This is the outer wall of an oven cabinet on the side where the door hangs. Datum: the cabinet's outer lower rear corner; x inward, y forward, z up (mm).
- Outer face flat at x = 0. It joins the back and front walls (inner faces y = 1 and 359) and the floor and top (z = 1 and 429). On the back wall only x = 0 to 17.8 is free.
- Steel reinforcements stand against it, flat on their other walls: a 4 mm plate on the floor at y = 3 to 46, and two angles with 45 mm legs in the front corners, on floor and top.
- A floor beam ends on it at y = 65, z = 6 to 26.
- Insulating board starts at x = 1.5, from y = 21 to 337 and z = 42.5 to 387.5.
- The door, about 8 kg, opens to 180°. At 90° it pulls the upper angle forward with 40 N and pushes the lower one back as hard; at 180° it pulls the upper one outward and pushes the lower one inward with the same force. Both angles are also welded to the front wall, and to floor or top.
- Yearly number: 2,000.

The wall has to tie four sheets together and still let the reinforcements lie flat in three corners. I fold it from 1 mm DC01 as a shallow pan of 358 × 428 and powder-coat it after welding. The insulation leaves 1.5 mm, so 1 mm sheet fits.

Flanges 14 mm deep turn inward on all four edges. They give the spot welds a flat lap, stiffen the sheet's edges, and fit the 17.8 mm strip beside the rear opening.

A flange running under a corner plate would hold it 1 mm off the floor. So the flanges stop for 46 mm where plate and angles stand: twice at the bottom, once at the top and twice at the front. There the wall runs on flat to its edge, and the reinforcements can be welded to it. A 1 mm relief separates each flat length from the next bend.

With the door at 90°, its 40 N acts in the plane of the sheet, where it is stiff. At 180° it acts square to this sheet, but in the planes of front wall, floor and top, which then carry it through the angles.

CAD program (build123d, mm):

```python
"""Hinge side. The origin is the middle of its outer face, 180 forward of the cabinet's lower rear corner and 215 above it;
x points to the rear, y up and z out of the cabinet."""

from build123d import *

HEIGHT = 430
DEPTH = 360
SKIN = 1
SHEET = 1
LAP = 14
CORNER = 45
ONWARD, CUT = (Align.MIN, Align.CENTER), Mode.SUBTRACT


def bent(points, t, r=None):
    """Section of folded sheet: the points follow one face, the metal lies to their left, r is the inside radius."""
    r = r or t
    line = [Vector(p) for p in points]
    ways = [(b - a).normalized() for a, b in zip(line, line[1:])]
    lefts = [Vector(-way.Y, way.X) for way in ways]
    other = [p + (a + b) * (t / (1 + a.dot(b))) for p, a, b in zip(line, lefts[:1] + lefts, lefts + lefts[-1:])]
    with BuildSketch() as section:
        Polygon(*line, *other[::-1], align=None)
        for k in range(1, len(line) - 1):
            outer, inner = (line[k], other[k]) if ways[k - 1].cross(ways[k]).Z > 0 else (other[k], line[k])
            fillet(section.vertices().sort_by_distance(outer)[0], r + t)
            fillet(section.vertices().sort_by_distance(inner)[0], r)
    return section.sketch


def channel(width, depth, t, lip=0, r=None):
    """Section of a channel whose back lies on the x axis and whose legs point down, with lips turned in."""
    legs = [(width / 2, -depth), (width / 2, 0), (-width / 2, 0), (-width / 2, -depth)]
    return bent([(width / 2 - lip, -depth), *legs, (lip - width / 2, -depth)] if lip else legs, t, r)


def pan(width, height, depth, t, lip=0):
    """Sheet with four edges folded down; its outer face lies on z = 0."""
    with BuildPart() as blank:
        extrude(Plane.YZ * channel(height, depth, t, lip), width / 2 - 2 * t, both=True)
        extrude(Plane.XZ * channel(width, depth - (2 * t if lip else 0), t), height / 2 - 2 * t, both=True)
        if lip:  # the lips that are folded first stop short of the punch
            extrude(Plane.XZ * channel(width, depth, t, lip), height / 2 - depth - lip, both=True)
    return blank.part


def side_pan():
    return pan(DEPTH - 2 * SKIN, HEIGHT - 2 * SKIN, LAP, SHEET)


level_gaps = [(-1, -1), (1, -1), (-1, 1)]
upright_gaps = [(-1, -1), (-1, 1)]

x, y, gap = DEPTH / 2 - SKIN, HEIGHT / 2 - SKIN, CORNER + SHEET
places = [Pos(sx * (x - 2 * SHEET), sy * y) * Rot(0, 0, 90 + 90 * sx) for sx, sy in level_gaps]
places += [Pos(sx * x, sy * (y - 2 * SHEET)) * Rot(0, 0, -90 * sy) for sx, sy in upright_gaps]
with BuildPart() as wall:
    add(side_pan())
    with BuildSketch():
        with Locations(*places):
            Rectangle(gap, 5 * SHEET, align=ONWARD)
    extrude(amount=-LAP, mode=CUT)
    with BuildSketch():
        with Locations(*places):
            Rectangle(gap - SHEET, 5 * SHEET, align=ONWARD)
        Rectangle(2 * x, 2 * y, mode=Mode.INTERSECT)
    extrude(amount=-SHEET)

result = wall.part
```
